Operators work a wafer cleaner through an overlay on its console's sloping plate, which must also keep water and dilute ammonia out of the plate's openings; 40 a year. The plate is 212 wide and 94 long at its sides, bowed to 114 in the middle, and its upper edge is rounded by 1. From 0.4 behind the middle of the plate's rear edge, with y negative towards the user, eleven switches of 1.6 N have plungers 3 wide that end level with the plate's face: arrows at (53, -27), (53, -65), (34, -46) and (72, -46), word keys at (53, -46), (90, -27) and (90, -65), and modes at x = -81, y = -22, -35, -48 and -61; a clear pane of 79 × 31, flush with the face at (-23, -45), is held by the overlay and shows a display of 66 × 18.

The film has to bend under a finger and seal the plate in one piece, so it is blue polycarbonate 0.3 thick, embossed hot over a simple tool and trimmed on a router. Ammonia attacks polycarbonate in time, so splashes must be wiped off.

The plungers end level with the plate, and a flat film would lie on all eleven without play. Each key is therefore raised by 0.15 with 45 degree flanks. The film keeps its 0.3 there, so its underside stands 0.15 above the plunger. Arrow keys are 14 round and word keys 15 × 10. Mode keys are 17 × 8, which leaves 5 between them at their pitch of 13.

The window is 73 × 25. It overlaps the pane by (79 - 73) / 2 = 3 on every side, enough for a band of adhesive, and leaves 3.5 round the display's visible area. The outline stays about 5 inside the plate's edge, so the adhesive lies on flat metal and not on the rounding.

The part in CadQuery (millimetres):

```python
"""Keypad overlay."""

from math import cos, radians, sqrt, tan
import cadquery as cq

SHEET, BEND_R = 1.5, 1.5
CONSOLE_W = 212
CONSOLE_SIDE = 92
CONSOLE_OUT = 111
CONSOLE_SLOPE = 13
OVERLAY_T, OVERLAY_MARGIN, KEY_RISE, KEY_FLANK = 0.3, 5, 0.15, 45  # a key's rise is its play over the switch
ARROW_KEY, WORD_KEY, MODE_KEY = 14, (15, 10), (17, 8)
DISPLAY_AT, DISPLAY_WINDOW = (-23, -45), (73, 25)
ARROW_KEYS = [(53, -27), (53, -65), (34, -46), (72, -46)]
WORD_KEYS = [(53, -46), (90, -27), (90, -65)]
MODE_KEYS = [(-81, -22 - 13 * k) for k in range(4)]


def rounded_rect(w, h, r):
    return cq.Sketch().rect(w, h).vertices().fillet(r)


CONSOLE_BOW = CONSOLE_OUT - CONSOLE_SIDE
CONSOLE_R = (CONSOLE_W ** 2 / 4 + CONSOLE_BOW ** 2) / (2 * CONSOLE_BOW)


def console_plate(inset, rear, thickness, stretch=1.0):
    """Outlined as seen from above; stretch lays it on the slope."""
    half, radius = CONSOLE_W / 2 - inset, CONSOLE_R - inset
    side = CONSOLE_OUT - CONSOLE_R + sqrt(radius ** 2 - half ** 2)
    return (
        cq.Workplane("XY")
        .moveTo(half, -side * stretch)
        .lineTo(half, -rear)
        .lineTo(-half, -rear)
        .lineTo(-half, -side * stretch)
        .threePointArc((0, (inset - CONSOLE_OUT) * stretch), (half, -side * stretch))
        .close()
        .extrude(thickness)
        .edges("|Z").edges("<Y")
        .fillet(max(BEND_R + SHEET - inset, BEND_R))
    )


def key_pillows(inset, z):
    """The embossed keys, from that height."""
    keys = (
        cq.Workplane("XY", origin=(0, 0, z))
        .pushPoints(ARROW_KEYS)
        .circle(ARROW_KEY / 2 - inset)
        .extrude(KEY_RISE, taper=KEY_FLANK)
    )
    for places, (w, h) in ((WORD_KEYS, WORD_KEY), (MODE_KEYS, MODE_KEY)):
        keys = (
            keys.pushPoints(places)
            .placeSketch(rounded_rect(w - 2 * inset, h - 2 * inset, 3 - inset))
            .extrude(KEY_RISE, taper=KEY_FLANK)
        )
    return keys


PILLOW_WALL = OVERLAY_T * tan(radians(45 - KEY_FLANK / 2))

display_window = (
    cq.Workplane("XY", origin=(*DISPLAY_AT, 0))
    .placeSketch(rounded_rect(*DISPLAY_WINDOW, 3))
    .extrude(OVERLAY_T)
)

overlay = (
    console_plate(OVERLAY_MARGIN, OVERLAY_MARGIN, OVERLAY_T, 1 / cos(radians(CONSOLE_SLOPE)))
    .edges("|Z").edges(">Y")
    .fillet(4)
    .cut(display_window)
    .union(key_pillows(0, OVERLAY_T))
    .cut(key_pillows(PILLOW_WALL, 0))
)

result = overlay
```
